We need a holder for the left work lamp on a beach robot, 120 a year. The lamp is a round unit of 360 g, 78 mm across and 102 mm long, that looks forward and has one tapped M8 hole in the middle of its flat back.

It sits beside an upright sheet-steel housing. The lamp's axis is 58 mm out from the housing's side. That side has two holes for M5 screws, 35 mm behind the plane of the lamp's back: one 37 mm below the lamp's axis and one 6 mm above. The machine shakes, and somebody will grab the lamp, so allow 150 N in any direction. It stands in salt air.

The screws lie in one plane and the lamp's back in another at right angles, so one bend does the job. It is an angle of 3 mm S355MC: a 58 mm leg lies on the housing's side, and an 80 mm leg stands out behind the lamp.

The bracket is 74 mm high, which takes in both M5 screws with at least 15 mm of metal beyond their centres. A hard case is 150 N outward on the lens, 137 mm ahead of the screws: 20.6 N m. On the 63 x 3 mm left beside their holes that is about 217 N/mm², just under S235's yield. A slanting pull is worse: the lens's outer edge lies 135 mm ahead of the screws and 84 mm out from the housing, a lever of 159 mm. That makes 23.9 N m and about 252 N/mm², 7% past the yield, so a bracket of S235 could stay bent. The steel is therefore S355MC, which yields at 355 N/mm², 1.4 times that stress, and still takes the bend's 3 mm inside radius. Whether it stays straight without a rib is to be tested.

The outer leg ends 22 mm past the lamp's axis, 17 mm short of the lamp's side. Its lower edge stands out 13 mm below the lamp, though, where a square corner could cut a hand that grabs the lamp. Both corners of this leg's free end are therefore rounded to a 10 mm radius. A single 9 mm hole takes the M8 bolt from behind. The blank is cut by laser, brushed on both faces to break its edges, and bent once. Against the salt air it gets a zinc-rich primer under its powder coat.

The part in build123d (millimetres):

```python
"""Lamp bracket left.

x runs to the right from the machine's middle, y forward, z up.
The housing's side is at x = -214, the lamp's back at y = 915, and the lamp's axis at x = -272, z = 742.
"""

import math
from build123d import *

CLEAR = {3: 3.4, 4: 4.5, 5: 5.5, 6: 6.6, 8: 9, 10: 11, 12: 13.5}  # ISO 273 clearance holes
HOUSING_W = 428
LAMP = (272, 742)
LAMP_Y = 915
LAMP_BRACKET_Z = (690, 764)
LAMP_BRACKET_T = 3  # of S355MC: S235 could stay bent
LAMP_BRACKET_R = 10  # corners of the outer leg's free end, where a hand may grab the lamp
LAMP_SCREWS = [(880, 705), (880, 748)]


def rounded(corners):
    """A polygon through (u, v) or (u, v, radius)."""
    points, arcs = [Vector(c[0], c[1]) for c in corners], []
    for k, c in enumerate(corners):
        p, r = points[k], c[2] if len(c) > 2 else 0
        a, b = (points[k - 1] - p).normalized(), (points[(k + 1) % len(points)] - p).normalized()
        half = math.acos(max(-1, min(1, a.dot(b)))) / 2
        arcs.append([p + a * (r / math.tan(half)), p + (a + b).normalized() * (r / math.sin(half) - r), p + b * (r / math.tan(half))] if r else [p])
    edges = []
    for arc, following in zip(arcs, arcs[1:] + arcs[:1]):
        edges += [Edge.make_three_point_arc(*arc)] if len(arc) == 3 else []
        edges.append(Edge.make_line(arc[-1], following[0]))
    return Face(Wire(edges))


def fold_lines(points, t, r):
    """The two faces of a folded sheet, as corners with radii: points run along one, the metal lies to their left, r is the inside radius."""
    line = [Vector(*p) for p in points]
    normals = [Vector(a.Y - b.Y, b.X - a.X).normalized() for a, b in zip(line, line[1:])]
    near, far = [], []
    for p, a, b in zip(line, normals[:1] + normals, normals + normals[-1:]):
        q, turn = p + (a + b) * (t / (1 + a.dot(b))), a.cross(b).Z
        radii = (0, 0) if abs(turn) < 1e-9 else (r + t, r) if turn > 0 else (r, r + t)
        near.append((p.X, p.Y, radii[0]))
        far.append((q.X, q.Y, radii[1]))
    return near, far


def folded(points, t, r):
    """The section of a folded sheet."""
    near, far = fold_lines(points, t, r)
    return rounded(near + far[::-1])


def holes(points, d):
    return [Face(Wire.make_circle(d / 2, Plane((u, v, 0)))) for u, v in points]


s = -1

x, t = HOUSING_W / 2, LAMP_BRACKET_T
with BuildPart() as bracket:
    with BuildSketch(Plane.XY.offset(LAMP_BRACKET_Z[0])):
        add(folded([(s * (LAMP[0] + 22), LAMP_Y), (s * x, LAMP_Y), (s * x, LAMP_Y - 58)][::s], t, t))
    extrude(amount=LAMP_BRACKET_Z[1] - LAMP_BRACKET_Z[0])
    fillet(bracket.edges().filter_by(Axis.Y).group_by(Axis.X)[0], LAMP_BRACKET_R)
    with BuildSketch(Plane.YZ.offset(s * x)):
        add(holes(LAMP_SCREWS, CLEAR[5]))
    extrude(amount=s * t, mode=Mode.SUBTRACT)
    with BuildSketch(Plane.XZ.offset(-LAMP_Y)):
        add(holes([(s * LAMP[0], LAMP[1])], CLEAR[8]))
    extrude(amount=t, mode=Mode.SUBTRACT)

result = bracket.part
```
